This panel carries a wall rack for pipettes: two shelves and an upright brace stand out from its front at right angles, and its rear lies on a flat wall. Positions are from the centre of the front face.

- Upper shelf: 6.35 mm thick, 364.5 mm long, centred, mid-thickness 41.3 mm up.
- Lower shelf: 6.35 mm thick, 306.1 mm long, its middle 24.1 mm left, mid-thickness 41.3 mm down.
- Brace: 6.35 mm thick, 27.3 mm right, from 44.5 mm down to 41.3 mm up, in a 6.55 mm slit in each shelf.
- All three reach 3.2 mm behind the front face. The top and bottom edges of the shelves' ends are broken by 0.5 mm. The panel must place them without a jig.
- Load: 42 N on the upper shelf, 83.8 mm out.
- Three 4 mm wood screws, with 90° heads 8 mm across, driven from the front; heads below the surface.
- Room: 410 × 105 mm.
- See-through; wiped with bleach and 70% ethanol.
- 200 a year, without moulds.

Clear PETG stands ethanol wipes better than acrylic, and a router cuts it without tooling. The plate is 369.6 × 94.2 mm in 6.35 mm sheet, and everything is cut from the front in one set-up.

Three grooves place the panels. They are 6.55 mm wide, so thin solvent cement draws into 0.1 mm a side, and 3.2 mm deep. If the 3.2 mm left behind the upper groove took the whole load, it would see 42 × 83.8 / (365 × 3.175²/6) = 5.7 MPa, against a yield near 50. The shelf grooves are 0.5 mm longer than the shelves at each end, and the cutter leaves 1.3 mm corners.

The screws sit at half height, 157 mm apart, where a driver passes between the shelves. Square pockets with relieved corners sink the heads 1.5 mm and leave 3.1 mm of sheet under each countersink. The front rim is broken by 0.5 mm.

The part in build123d (millimetres):

```python
"""Back plate, lying on its rear: the origin is the centre of the rear face, Y runs up the wall, and the front face is at Z = SHEET.

MID_Z, UPPER_Z and LOWER_Z are heights up the wall from the plate's lower edge.
"""

from build123d import *

SHEET = 0.25 * IN
EDGE_BREAK = 0.5  # spares gloves
JOINT_W = SHEET + 0.2  # cut to each lot of sheet as measured, so that thin cement draws into 0.1 a side
HOUSING_DEPTH = SHEET / 2
HOUSING_R, END_PLAY = 1.3, 0.5  # a shelf's broken edges clear the round corners
PLATE_W, PLATE_H, PLATE_R = 14.55 * IN, 3.71 * IN, 0.125 * IN
MOUNT_PITCH, MOUNTS = 157, 3
POCKET_W = 10.5
POCKET_DEPTH = 1.5  # leaves 3.1 of sheet under the countersink
RELIEF_D, RELIEF_PITCH = 3.2, 9  # round reliefs in the pocket's corners
MOUNT_HOLE_D = 4.5  # clearance for a 4 mm wood screw, size
SINK_D = 8  # 90 degree seat for the head of a 4 mm wood screw
PITCH = 2 * IN
FIRST_PLACE = 1.35 * IN  # from the plate's left end
SINGLE_X = [n * PITCH for n in range(2, 6)]
SHELF_GAP = 3 * IN
UPPER_W = 14.35 * IN
LOWER_W = 12.05 * IN
LOWER_LEFT = -1.05 * IN
BRACE_X = (SINGLE_X[1] + SINGLE_X[2]) / 2
MID_Z = PLATE_H / 2
SHELF_X = FIRST_PLACE - PLATE_W / 2
UPPER_Z, LOWER_Z = MID_Z + SHELF_GAP / 2, MID_Z - SHELF_GAP / 2 - SHEET
MOUNT_X = [(n - (MOUNTS - 1) / 2) * MOUNT_PITCH for n in range(MOUNTS)]
POCKET_FLOOR = SHEET - POCKET_DEPTH
SHELF_PITCH = UPPER_Z - LOWER_Z
HOUSINGS = {  # x and y of its middle on the plate, length, angle
    "upper shelf": (0, SHELF_PITCH / 2, UPPER_W + 2 * END_PLAY, 0),
    "lower shelf": (SHELF_X + LOWER_LEFT + LOWER_W / 2, -SHELF_PITCH / 2, LOWER_W + 2 * END_PLAY, 0),
    "brace": (SHELF_X + BRACE_X, 0, SHELF_PITCH, 90),
}

with BuildPart() as plate:
    with BuildSketch():
        RectangleRounded(PLATE_W, PLATE_H, PLATE_R)
    extrude(amount=SHEET)
    chamfer(plate.edges().group_by(Axis.Z)[-1], EDGE_BREAK)
    with BuildSketch(Plane.XY.offset(SHEET)):
        for x, y, length, angle in HOUSINGS.values():
            with Locations((x, y)):
                RectangleRounded(length, JOINT_W, HOUSING_R, rotation=angle)
    extrude(amount=-HOUSING_DEPTH, mode=Mode.SUBTRACT)
    with BuildSketch(Plane.XY.offset(SHEET)):
        with GridLocations(MOUNT_PITCH, 0, MOUNTS, 1):
            Rectangle(POCKET_W, POCKET_W)
            with GridLocations(RELIEF_PITCH, RELIEF_PITCH, 2, 2):
                Circle(RELIEF_D / 2)
    extrude(amount=-POCKET_DEPTH, mode=Mode.SUBTRACT)
    with Locations([(x, 0, POCKET_FLOOR) for x in MOUNT_X]):
        CounterSinkHole(MOUNT_HOLE_D / 2, SINK_D / 2, counter_sink_angle=90)

result = plate.part
```
